- What the user turns to latch an oven door, with one hand and through a quarter turn.
- Datum: the pivot axis, and the door's outer face.
- Spindle: 5.95 mm in diameter, standing 11 mm out of the face, with a 2.5 mm cross hole 7 mm from the face, which lies level when unlatched.
- A spring washer round the spindle needs the first 1 mm above the face.
- The face has a curved slot, 4 mm wide, at 9 mm radius, running from below the pivot to its left. It serves to stop the turn at both ends. The handle stands upright when unlatched.
- Turning takes about 0.23 Nm. The stops must stand 40 N at the handle's end.
- The cabinet's edge is 45 mm from the pivot, and the handle should not pass it.
- Often wiped with alcohol. Yearly number: 600.

The handle is milled from brass C360, which cuts cleanly, and is chrome plated against wiping and wear. At 600 a year it needs no casting tool.

It is a bow, 76 mm long, so each end lies 38 mm from the pivot. The 0.23 Nm then takes about 6 N, and the end stays 7 mm inside the cabinet's edge. The bow is 17 mm high in the middle, where the 12.5 mm deep spindle bore leaves 4.5 mm of cover, and falls to 2 mm at the ends.

It is 14 mm wide, with a finger hollow 1 mm deep in each long side. That leaves 3 mm of brass beside the 6 mm bore. A 2.5 mm cross hole, 6 mm up, pins it to the spindle.

A 3 mm hole, 7.5 mm deep and 9 mm from the axis, takes the stop pin that runs in the door's slot. At 40 N on the end the pin bears 40 x 38 / 9 = 169 N.

The part in build123d (millimetres):

```python
"""Handle, upright as when unlatched: Y is up, and Z runs outward along the pivot axis.
Z = 0 is its underside, 1 mm above the door's outer face."""

from build123d import *

HANDLE_L, HANDLE_H, HANDLE_T, HANDLE_DISH = 76, 17, 14, 1
CROSS_PIN = 6
STOP_R = 9
STOP_SEAT = 3
CROSS_SEAT = 2.5
SPINDLE_BORE = 6
SPINDLE_DEPTH = 12.5
STOP_DEPTH = 7.5
CUT = Mode.SUBTRACT

with BuildSketch() as bow:
    with BuildLine():
        arc = ThreePointArc((HANDLE_L / 2, 2), (0, HANDLE_H), (-HANDLE_L / 2, 2))
        Polyline(arc @ 1, (-HANDLE_L / 2, 0), (HANDLE_L / 2, 0), arc @ 0)
    make_face()
with BuildPart() as handle:
    with BuildSketch(Plane.YZ):
        add(bow.sketch)
    extrude(amount=HANDLE_T / 2, both=True)
    with BuildSketch(Plane.YZ.offset(HANDLE_T / 2), Plane.YZ.offset(-HANDLE_T / 2)) as dish:  # finger hollows
        add(bow.sketch)
        offset(amount=-2)
        fillet(dish.vertices(), 2.2)
    extrude(amount=HANDLE_DISH, both=True, mode=CUT)
    Hole(SPINDLE_BORE / 2, SPINDLE_DEPTH)
    with Locations((0, -STOP_R)):
        Hole(STOP_SEAT / 2, STOP_DEPTH)
    with Locations(Plane.YZ), Locations((0, CROSS_PIN)):
        Hole(CROSS_SEAT / 2)

result = handle.part
```
